An M6 x 1 screw sets the height of a robot's brush and pushes back with 540 N, for hours. It passes through the 6 mm plastic roof of a pocket, which can't hold a thread under that load. This part gives it one. The pocket is 33 wide. Measured aft from the brush pivot, its roof begins at 40 and the pocket ends at 57, with the screw at 47. The roof is 14 above the pivot axis. Below it a steel-padded tail swings, and must come to a stop against this part at 10 above the axis. Slush gets into the pocket. Ten pieces a year are needed.

The thread has to be metal, and its load has to reach the plastic over a wide area. A flat plate under the roof does both, because the screw's push presses it upward against the plastic.

Roof and stop heights leave 4 mm for its thickness, which gives the M6 screw four turns of thread. It is 32 x 17, so it nearly fills the pocket's width and can't turn with the screw. About 460 mm² bear on the roof, the screw's hole taken off: 540 / 460 = 1.2 MPa, low enough for plastic under steady load.

I use 304 stainless because slush stands in the pocket. The outline is laser-cut with 2 mm corners, then the hole is drilled and tapped. No bending is needed.

CAD program (CadQuery, mm):

```python
"""Nut plate. The origin is on the screw's axis at the plate's underside, 47 aft of the brush pivot and 10 above it; y points aft and z up."""

import cadquery as cq

HEIGHT_SCREW = (6, 30)
NUT_PLATE = (32, 17, 4)

plate = (
    cq.Workplane("XY")
    .box(*NUT_PLATE, centered=(True, True, False))
    .edges("|Z")
    .fillet(2)
    .faces(">Z")
    .workplane(origin=(0, 0, NUT_PLATE[2]))
    .hole(HEIGHT_SCREW[0])
)

result = plate
```
